A strip is needed along each lower ball row of a rail carriage, to keep the balls in when the rail is out and to hold a rubber bottom seal. 400,000 a year; the same strip, turned round, serves the other side.

From the rail's centre (x), the carriage's underside (z) and mid-length (y), in mm:
- Balls: 4 mm, at x 10, z 5.9. The raceway's upper edge is at x 10.4, z 7.99.
- Steel channel: 50.5 long; wall at x 10.4 up to z 2.5, then sloping to x 9.7 at z 3.2.
- Steel underside: a seat at z 0.9, 8 wide, out to x 15.6; in it a 1.5 mm hole at x 13.6, y 0, straight to z 1.75.
- Rail: waist at x 7.3, flaring at 45° below z 1.6.
- End caps: seats x 9.35–10.5, z 0.8–3.1, 2.5 deep. The return guides, about which the balls turn in the caps, cover the seats' upper outer corner, above a line from x 9.7, z 3.1 to x 10.5, z 2.83.
- Seal rib: x 8.2–9.45, top z 2.5, to be squeezed by a fifth.
- Up to 80 °C, in grease.

The strip fills the gap between rail and channel wall, 0.3 mm clear of the rail. Its ball face has 2.15 mm radius and ends 3.65 mm from the raceway's upper edge, so a 4 mm ball cannot pass. It is moulded in acetal, which the balls can rub on.

A strip this slender could bow or sag, so it is held in three places. The channel's wall backs it. Tongues 0.95 mm wide reach 2 mm into both caps. At the middle a tab 0.8 mm thick carries a 1.58 mm pin, pressed 0.08 mm tight into the steel's underside.

The main strip is 49.9 mm long, 0.6 mm short of the steel, because acetal grows more with heat. Below the ball face, a 1.0 mm groove takes the seal's 1.25 mm rib and squeezes it by 20%. The tips and the pin have 0.3 mm chamfers.

The model, in FreeCAD:

```python
"""Lower retainer."""

import math

import FreeCAD as App
import Part
from FreeCAD import Vector

RAIL_WAIST = 14.6
RAIL_FLARE_Z = 1.6  # the waist widens to the foot from here
RAIL_PLAY = 0.3  # between the rail and the plastic pieces
BALL_D = 4
ROW_X, ROW_DZ, MID_Z = 10, 3.3, 9.2
BODY_L = 50.5
CHANNEL_X = 10.4
LIP_X, LIP_Z = 9.7, 3.2  # the lower raceways' shoulders reach under the balls
LEAD_IN = 0.3  # chamfers on the tips, the pin and the groove's corner
TAB_W, TAB_X, TAB_Z, TAB_T = 8, 15.6, 0.9, 0.8  # seat of the lower retainer's tab
PIN_D, PIN_X, PIN_Z = 1.5, 13.6, 2.5  # round-ended hole for the lower retainer's pin, 2.7 under the raceway
PLAY, GATE_ROOM = 0.1, 0.5  # round the plastic pieces in their seats, and at their gates
GRIP = 0.08  # the pins of return guides and lower retainers are this tight
RETAINER_L, BALL_PLAY = BODY_L - 0.6, 0.15  # acetal outgrows the body by 0.3 at 80 C
TONGUE_L = 2
TONGUE_W = 0.95
TONGUE_Z = 3
STRIP_Z, STRIP_TOP, STRIP_LIP_Z = TAB_Z, 5.3, 1.4
GROOVE_W = 1
GROOVE_Z = 2.5
TONGUE_X = CHANNEL_X - TONGUE_W
GROOVE_X = TONGUE_X - GROOVE_W


def prism(points, length):
    """Extrude an (x, z) outline along Y, centred on y = 0."""
    corners = [Vector(x, -length / 2, z) for x, z in points]
    outline = Part.makePolygon(corners + corners[:1])
    return Part.Face(outline).extrude(Vector(0, length, 0))


inner, back = RAIL_WAIST / 2 + RAIL_PLAY, LIP_X - PLAY
flare = RAIL_WAIST / 2 + RAIL_FLARE_Z + RAIL_PLAY * math.sqrt(2)  # x + z along the rail's flare, with play
slope = [(CHANNEL_X, LIP_Z - CHANNEL_X + back), (back, LIP_Z)]

# its back lies against the channel's wall, and clears the raceway's shoulder
strip = prism([
    (CHANNEL_X, STRIP_Z), *slope, (back, STRIP_TOP), (inner, STRIP_TOP),
    (inner, flare - inner), (flare - STRIP_LIP_Z, STRIP_LIP_Z),
    (GROOVE_X, STRIP_LIP_Z), (GROOVE_X, GROOVE_Z), (TONGUE_X - LEAD_IN, GROOVE_Z),
    (TONGUE_X, GROOVE_Z - LEAD_IN), (TONGUE_X, STRIP_Z),
], RETAINER_L)
balls = Part.makeCylinder(
    BALL_D / 2 + BALL_PLAY, BODY_L,
    Vector(ROW_X, -BODY_L / 2, MID_Z - ROW_DZ), Vector(0, 1, 0),
)
strip = strip.cut(balls)

# end tongues; above the seal's groove, a wall of each cap holds them off the rail
tip_y = BODY_L / 2 + TONGUE_L
tongues = Part.makeBox(
    TONGUE_W, 2 * tip_y, TONGUE_Z - STRIP_Z, Vector(TONGUE_X, -tip_y, STRIP_Z)
)
tip_edges = [
    e for e in tongues.Edges
    if abs(e.CenterOfMass.y) > tip_y - 0.01 and e.CenterOfMass.z > STRIP_Z + 0.01
]
tongues = tongues.makeChamfer(LEAD_IN, tip_edges)
strip = strip.fuse(tongues)

# the back's slope runs on along the tongues, under the return guides
clearance = prism([*slope, (CHANNEL_X, LIP_Z)], 2 * BODY_L)
strip = strip.cut(clearance)

# middle tab
tab_end, tab_r = TAB_X - GATE_ROOM, TAB_W / 2 - 2 * PLAY
tab_sides = Part.makePolygon([
    Vector(tab_end - tab_r, tab_r, TAB_Z),
    Vector(TONGUE_X, tab_r, TAB_Z),
    Vector(TONGUE_X, -tab_r, TAB_Z),
    Vector(tab_end - tab_r, -tab_r, TAB_Z),
])
tab_arc = Part.Arc(
    Vector(tab_end - tab_r, -tab_r, TAB_Z),
    Vector(tab_end, 0, TAB_Z),
    Vector(tab_end - tab_r, tab_r, TAB_Z),
).toShape()
tab = Part.Face(Part.Wire(tab_sides.Edges + [tab_arc])).extrude(Vector(0, 0, -TAB_T))

# the pin keeps the strip from sagging and from bowing away from the balls
pin_r, pin_h = (PIN_D + GRIP) / 2, PIN_Z - PIN_D / 2 - TAB_Z
pin = Part.makeCylinder(pin_r, pin_h, Vector(PIN_X, 0, TAB_Z))
pin_tip = Part.makeCone(pin_r, pin_r - LEAD_IN, LEAD_IN, Vector(PIN_X, 0, TAB_Z + pin_h))

result = strip.fuse(tab).fuse(pin.fuse(pin_tip)).removeSplitter()
Part.show(result)
```
